To let a parking brake down, the driver presses this with the thumb. Distances run forward from the end of the lever's steel arm, all on one axis.

- It slides in a pocket of the grip, 23.5 mm high and 19 mm wide. The pocket's floor is at 3 mm and must stop it after 6 mm of travel.
- The grip's slanted nose ends at about 27 mm on the axis. The button must stay proud of it when pressed.
- A release rod comes up the middle: a 4 × 4 mm stem ending at 34.2 mm, with 0.8 mm barbs above and below from 18 to 22 mm. Beyond the barbs its height tapers from 4 mm to 2.7 mm at the end. The button must snap onto it for good.
- Round the stem stands a coil spring, 13 mm outside and 10.8 mm inside, starting at 1 mm. It needs 33.5 mm of length at rest.
- 150,000 a year.

It slides, snaps and is touched daily, so I choose acetal: springy, and smooth against the grip without grease.

The button is a cap of 22.5 × 18 mm with 1.5 mm walls, which leaves 0.5 mm of play all round in the pocket. One degree of draft lets it leave the mould. Its rim lies at 9 mm, so it meets the pocket's floor after exactly 6 mm. The slanted face is at 37.5 mm on the axis, some 10.5 mm out of the nose, and about 4.5 mm remains there when pressed.

Inside, the spring bears on a floor at 34.5 mm, which gives its 33.5 mm. A 9 mm boss stands within the coil. A 4.3 mm slit splits the boss into two jaws, which spread over the barbs and close behind them. The window that catches the barbs is formed by a side core through one wall of the cap.

CAD program (CadQuery, mm):

```python
"""Button, drawn in its place on the lever: x runs forward, with the steel arm's end at x = 274; the button's axis lies at y = 68.5, z = 0."""

from math import cos, radians, sin, sqrt, tan
import cadquery as cq

PLAY = 0.3  # running fits
DRAFT = 0.6  # of the moulds' cores


def polar(radius, angle):
    return radius * cos(radians(angle)), radius * sin(radians(angle))


ARM_END = 274
BULKHEAD_T = 3
BUTTON_AXIS, BUTTON_H, BUTTON_W, BUTTON_R, BUTTON_WALL = 68.5, 22.5, 18, 3, 1.5
BUTTON_TRAVEL = 6
BUTTON_DRAFT = 1
BUTTON_BACK, BUTTON_FACE, BUTTON_SLANT, BUTTON_EDGE = ARM_END + BULKHEAD_T + BUTTON_TRAVEL, 311.5, 11, 2
JAW_END, JAW_D, BUTTON_FLOOR = 288, 9, 308.5  # a slit boss inside the spring snaps over the rod's barbs
SEAT_D = 14
STEM_H = 4
BARB_AT, BARB_L, BARB_H = 292, 4, 0.8


def across(x):
    """The workplane across the handle at x, on the button's axis; its own axes are the piece's y and z."""
    return cq.Workplane("YZ", origin=(x, BUTTON_AXIS, 0))


def button_cap(inset):
    """The button's outside (inset 0) or its hollow (inset BUTTON_WALL)."""
    outline = (
        cq.Sketch()
        .rect(BUTTON_H - 2 * inset, BUTTON_W - 2 * inset)
        .vertices()
        .fillet(BUTTON_R - inset * 0.75)
    )
    face = cq.Plane(
        origin=(BUTTON_FACE - inset, BUTTON_AXIS, 0),
        xDir=(0, 0, 1),
        normal=(*polar(1, BUTTON_SLANT), 0),
    )
    beyond = cq.Workplane(face).rect(60, 60).extrude(40)
    return (
        across(BUTTON_BACK)
        .placeSketch(outline)
        .extrude(40, taper=BUTTON_DRAFT)
        .cut(beyond)
        .faces(">X")
        .edges()
        .fillet(BUTTON_EDGE - inset / 2)
    )


def button_hollow():
    """The hollow, less the spring's floor and the slit boss."""
    floor = across(BUTTON_FLOOR).rect(SEAT_D, BUTTON_W).extrude(BUTTON_W)

    length = BUTTON_FLOOR - JAW_END
    spread = length * tan(radians(DRAFT))
    r1, flat1 = JAW_D / 2, (STEM_H + PLAY) / 2
    r2, flat2 = r1 + spread, flat1 - spread
    z1, z2 = sqrt(r1**2 - flat1**2), sqrt(r2**2 - flat2**2)
    boss = (
        across(JAW_END)
        .moveTo(flat1, -z1)
        .threePointArc((r1, 0), (flat1, z1))
        .close()
        .workplane(offset=length)
        .moveTo(flat2, -z2)
        .threePointArc((r2, 0), (flat2, z2))
        .close()
        .loft()
        .mirror("XZ", (0, BUTTON_AXIS, 0), union=True)
    )
    return button_cap(BUTTON_WALL).cut(floor).cut(boss)


def button_window():
    """The room for the rod's barbs, through the far side of the skirt and across the boss."""
    length, width = BARB_L + PLAY, STEM_H + 2 * BARB_H + PLAY
    depth = 3 * BUTTON_W
    spread = depth * tan(radians(DRAFT))
    return (
        cq.Workplane("XY", origin=(BARB_AT + length / 2, BUTTON_AXIS, JAW_D / 2 + 1))
        .rect(length, width)
        .workplane(offset=-depth)
        .rect(length + 2 * spread, width + 2 * spread)
        .loft()
    )


result = button_cap(0).cut(button_hollow()).cut(button_window())
```
